- Outer body of a folding propeller blade that turns clockwise, seen from above. Two blades must bear 250 N of lift at 3,300 rpm.
- It encloses a core of glass-filled nylon, moulded first, and must bond to it. The core fills the middle third of the thickness out to 338 mm from the pivot. Four 3 mm pips on it reach both faces.
- Pivot: a 10 mm steel bush, 36 mm from the rotor's axis, between two 24 mm washers that stand 12 mm apart.
- The hub has an upright face 16.25 mm from the pivot's axis; the blade must swing past it, to about 90° each way.
- The propeller may sweep 1 m.
- Outward pull at full speed: about 3.6 kN.
- Sun and water; 800 a year.

To bond with the core, the skin is the same PA6-GF30, injection moulded over it while it is warm. Two shots also keep the thick root free of voids.

The eye is round, 32 mm across and 12 mm thick, so it clears the hub as it swings. With the core, it bears 3,600/(10 x 12) = 30 MPa on the bush, and 14 MPa in the section beside it. Lift bends the shank most where it begins to thin, 36 mm from the pivot: 125 N x 276 mm on about 530 mm³ is 65 MPa, before the relief that spinning gives. That needs a fatigue test, wet.

The shank therefore grows out of the eye without a step. The chord widens to 76 mm at 136 mm from the pivot and narrows to 21 mm at the tip, 448 mm out. Pitch falls from 19° to 8.5°, since the tip moves faster. Thickness falls to 1.8 mm.

The part in FreeCAD (millimetres):

```python
"""Clockwise blade."""

import math
import FreeCAD as App
import Part
from FreeCAD import Vector


def tan(a): return math.tan(math.radians(a))


BLADE_ROOT_R = 16
BLADE_ROOT_T = 12
BLADE_NECK = 16
BUSH_D = 10
BLADE_CAMBER, BLADE_DRAFT = 0.035, 1.5
BLADE_ROWS = [(BLADE_NECK, BLADE_ROOT_R, -BLADE_ROOT_R, 0, BLADE_ROOT_T, 0, BLADE_ROOT_T), (36, 17, -19, 6, 11.5, 0, 7), (64, 22, -32, 15, 10.5, 0, 2.5), (84, 26, -41, 18, 9.7, 0.3, 1.4),
              (105, 29, -46, 19, 9, 0.5, 1), (136, 30.5, -45.5, 17.5, 8.2, 0, 0.8), (168, 30, -42, 16, 7.5, -1, 0.8), (205, 28, -37, 14.5, 6.6, -2.2, 0.8), (242, 26, -32, 13, 5.8, -3.5, 0.8),
              (290, 22.5, -26.5, 11.5, 4.8, -5.2, 0.8), (338, 19, -22, 10.5, 4, -7, 0.9), (380, 16.5, -18, 9.5, 3.2, -8.8, 0.9), (416, 14, -15, 9, 2.6, -10.5, 0.9),
              (448, 9, -12, 8.5, 1.8, -12, 0.9)]  # from the pivot: station, leading edge, trailing edge, pitch angle, thickness, rise, thickness at the edges
SPAR_SHARE, SPAR_RIM, SPAR_PIP, SPAR_PIPS = 1 / 3, 3, 3, [(0, -9), (0, 9), (168, 8), (328, 6)]  # the pips centre the spar in the second mould
SPAR_HEEL = SPAR_RIM - BLADE_ROOT_R + 0.2  # a flat for its gate
SPAR_EDGES = [(SPAR_RIM, SPAR_RIM), (3, 3), (3, 7), (3, 12), (3, 15), (3.5, 17), (4, 18), (4, 18), (4.5, 19), (5, 20), (6, 21)]  # how far it stays from the leading and the trailing edge, row by row


def aerofoil(row, side, hand, edges=(0, 0)):
    """Points from leading to trailing edge on the back (side 1), the face (-1) or the mean line (0) of a blade; they stay short of both by edges."""
    x, lead, trail, pitch, thick, rise, land = row
    chord, points = lead - trail, []
    camber, first, last = BLADE_CAMBER * chord * min(pitch / 8, 1), edges[0] / chord, 1 - edges[1] / chord
    for part in (0, 0.04, 0.14, 0.32, 0.55, 0.8, 1):
        u = first + (last - first) * part
        y, full = lead - chord * u + abs(side) * land * (part - 0.5) * tan(BLADE_DRAFT), u**0.5 * (1 - u) ** 1.2 / 0.357
        points.append(Vector(x, hand * y, rise + y * tan(pitch) + 4 * camber * u * (1 - u) + side * (land + (thick - land) * full) / 2))
    return points


def chordwise(points):
    curve = Part.BSplineCurve()
    curve.interpolate(Points=points, Parameters=[0, 0.08, 0.2, 0.38, 0.58, 0.8, 1])
    return curve.toShape()


def blade_rows(spar):
    return list(zip(BLADE_ROWS, SPAR_EDGES if spar else [(0, 0)] * len(BLADE_ROWS)))


def blade_shank(radius, half):
    """The eye and the neck, widest at mid-height, with draft both ways."""
    top = radius - half * tan(BLADE_DRAFT)
    outline = [Vector(0, 0, -half), Vector(0, top, -half), Vector(0, radius, 0), Vector(0, top, half), Vector(0, 0, half)]
    eye = Part.Face(Part.makePolygon(outline + outline[:1])).revolve(Vector(0, 0, 0), Vector(0, 0, 1), 180)
    outline = [Vector(0, top, -half), Vector(0, radius, 0), Vector(0, top, half), Vector(0, -top, half), Vector(0, -radius, 0), Vector(0, -top, -half)]
    neck = Part.Face(Part.makePolygon(outline + outline[:1])).extrude(Vector(BLADE_NECK, 0, 0))
    return eye.fuse(neck).removeSplitter()


def blade_body(hand, spar=False):
    """A whole blade, or its spar; hand 1 turns anticlockwise, seen from above. The shank grows out of the eye with no step."""
    (share, radius), sections = (SPAR_SHARE, BLADE_ROOT_R - SPAR_RIM) if spar else (1, BLADE_ROOT_R), []
    for row, edges in blade_rows(spar):
        back, mean, face = (aerofoil(row, side, hand, edges) for side in (share, 0, -share))
        trailing, leading = (back[-1], mean[-1], face[-1]), (face[0], mean[0], back[0])
        sections.append(Part.Wire([chordwise(back), *map(Part.makeLine, trailing, trailing[1:]), chordwise(face), *map(Part.makeLine, leading, leading[1:])]))
    body = blade_shank(radius, share * BLADE_ROOT_T / 2)
    if spar:
        body = body.cut(Part.makeBox(SPAR_HEEL + BLADE_ROOT_R, 2 * BLADE_ROOT_R, 2 * BLADE_ROOT_T, Vector(-BLADE_ROOT_R, -BLADE_ROOT_R, -BLADE_ROOT_T)))
    return body.fuse(Part.makeLoft(sections, True, False, False, 8)).removeSplitter()


def spar_pips(hand):
    return [Part.makeCylinder(SPAR_PIP / 2, 3 * BLADE_ROOT_T, Vector(x, hand * y, -1.5 * BLADE_ROOT_T)) for x, y in SPAR_PIPS]


BLADE_EYE = Part.makeCylinder((BUSH_D + 0.2) / 2, BLADE_ROOT_T + 2.5, Vector(0, 0, BLADE_ROOT_T / 2 + 1.5), Vector(0, 0, -1))
hand = -1

skin = blade_body(hand)
for pip in spar_pips(hand):
    skin = skin.cut(pip)
skin = skin.cut(blade_body(hand, spar=True))
skin = skin.cut(BLADE_EYE)

result = skin.removeSplitter()
Part.show(result)
```
